The elbow of a robot arm is an open aluminium box, and this part closes its rear. Datum: the forearm's axis on the box's rear face.

- The face is 104 mm wide, from 51 mm below the axis to 43 mm above it, with bevelled corners. Below, a swelling 56 mm wide reaches down to 60 mm.
- Two M4 threads lie at ±40 mm across, 2 mm above the axis.
- A motor's tail, 36 mm across, sticks out of the face by 19.4 mm. Its centre is 33 mm below the axis.
- Wires loop up to 32 mm behind the face near the axis.
- It takes knocks and hands, but no working load.
- The arm swings close to people, so it should be smooth and rounded, with no screw heads standing out.
- Make 1,500 a year.

A light, rounded shell in this number is a case for injection moulding, in ABS for its toughness. The wall is 2.5 mm over most of it.

The wires need 32 mm of depth, so the cap is 40 mm deep and narrows toward its end; that slope also lets it leave the mould. The motor's tail does not fit under it. At 19 mm behind the face the shell's underside has risen to about 45 mm below the axis, while the tail reaches down to 51. A chin therefore carries on the box's swelling for 25 mm. It leaves about 3 mm behind the motor and 6 mm below it. Deepening the whole cap instead would make the elbow bulkier everywhere.

The two screws are sunk in wells with a 3 mm floor, so their heads lie deep inside the outline. The outer corner where chin and shell meet is filled with a radius of 1.25 mm for flow and strength.

Hands also meet the rim of the flat end and the mouths of the wells. Left sharp, these would scrape them, most of all at each well's outer lip, which on the sloping side is an edge of only 40 to 45°. The rim therefore has a radius of 2 mm, and the mouths have one of 0.6 mm all round.

The part in CadQuery (millimetres):

```python
"""Elbow cap. The origin is the forearm's axis on the box's rear face: x runs across, y up, and z out of the face."""

from math import radians, tan
import cadquery as cq

CLEAR = {2: 2.4, 2.5: 2.9, 3: 3.4, 4: 4.5, 5: 5.5, 6: 6.6, 8: 9, 10: 12}
DRAFT = 1.5
COVER_WALL = 2.5
COVER_FILLET = COVER_WALL / 2

J4_OFFSET = 95
WELL_FLOOR = 3
ELBOW_CAP = [(0, 52, -51, 43.3, 17, 11), (18, 50.5, -46, 40.5, 17, 11), (32, 48, -36, 37, 17, 11), (40, 42, -22, 28, 15, 10)]
CHIN_HALF, CHIN_FOOT, CHIN_R, CHIN_HEIGHT, CHIN_END = 28, 35, 10, 36, 25  # housing and cap swell under the tail of the J4 motor
CAP_RIM, CAP_MOUTH = 2, 0.6  # radii for hands: on the rim of the flat end, and on the mouths of the wells
ELBOW_CAP_TAPS = [(-40, 2), (40, 2)]


def blended(a, b, r):
    """Two solids, joined, with a fillet where they meet."""
    shells = [a.shells().val(), b.shells().val()]

    def seam(e):
        spot = cq.Vertex.makeVertex(*e.positionAt(0.4).toTuple())
        return e.positionAt(0.5).z > 1 and all(s.distance(spot) < 0.01 for s in shells)

    return a.union(b).edges().filter(seam).fillet(r)


def wells(spots, height, m, floor=WELL_FLOOR):
    """A cover's screw bosses, and the recesses in them for the heads."""
    r, lean = m + 0.4, tan(radians(1))
    boss = cq.Solid.makeCone(r + 1.8, r + 1.8 + height * lean, height)
    recess = cq.Solid.makeCone(r, r + height * lean, height)
    return (cq.Workplane("XY").pushPoints(spots).eachpoint(lambda loc: boss.moved(loc)),
            cq.Workplane("XY", origin=(0, 0, floor)).pushPoints(spots).eachpoint(lambda loc: recess.moved(loc)))


def elbow_section(z, half, bottom, top, across, up, wall=0):
    """A box section with bevelled, rounded corners and a slight ridge, above and below, to match the box."""
    half, bottom, top, across, up = half - wall, bottom + wall, top - wall, across - 0.6 * wall, up - 0.45 * wall
    side = [(half - 0.6 * across, bottom + 1.2), (half, bottom + 0.7 * up), (half, top - up), (half - across, top - 1.2)]
    points = [(0, bottom), *side, (0, top), *((-x, y) for x, y in side[::-1])]
    section = cq.Wire.makePolygon([cq.Vector(x, y, z) for x, y in points], close=True)
    section = section.fillet2D(8 - 0.8 * wall, [v for v in section.Vertices() if abs(v.X) > 1])
    return section.fillet2D(100, [v for v in section.Vertices() if abs(v.X) < 1])  # takes under 0.1 off the ridge, so that the rim's radius runs smoothly across it


def chin(wall):
    outline = cq.Sketch().rect(2 * (CHIN_HALF - wall), CHIN_HEIGHT - 2 * wall).vertices().fillet(CHIN_R - wall)
    return (
        cq.Workplane("XY", origin=(0, CHIN_FOOT + CHIN_HEIGHT / 2 - J4_OFFSET, 0))
        .placeSketch(outline)
        .extrude(CHIN_END - wall, taper=DRAFT)
        .faces(">Z").edges().fillet(8 - wall)
    )


def at_mouth(e):
    middle = e.positionAt(0.5)
    return middle.z > CHIN_END and any((middle - cq.Vector(x, y, middle.z)).Length < 6 for x, y in ELBOW_CAP_TAPS)


bosses, recesses = wells(ELBOW_CAP_TAPS, 60, 4)

skin = cq.Workplane(obj=cq.Solid.makeLoft([elbow_section(*row) for row in ELBOW_CAP]))
skin = skin.faces(">Z").edges().fillet(CAP_RIM)  # before the wells cut through the rim
outside = blended(skin, chin(0), COVER_FILLET).cut(recesses)
outside = outside.edges().filter(at_mouth).fillet(CAP_MOUTH)

room = cq.Workplane(obj=cq.Solid.makeLoft([
    elbow_section(z - drop, *row, wall=wall)
    for (z, *row), drop, wall in zip(ELBOW_CAP, (0.5, 0.5, 1.2, COVER_WALL), (2.5, 2.5, 2.3, 1.5))
]))
hollow = room.union(chin(COVER_WALL)).cut(bosses)

holes = cq.Workplane("XY").pushPoints(ELBOW_CAP_TAPS).circle(CLEAR[4] / 2).extrude(WELL_FLOOR)

result = outside.cut(hollow).cut(holes)
```
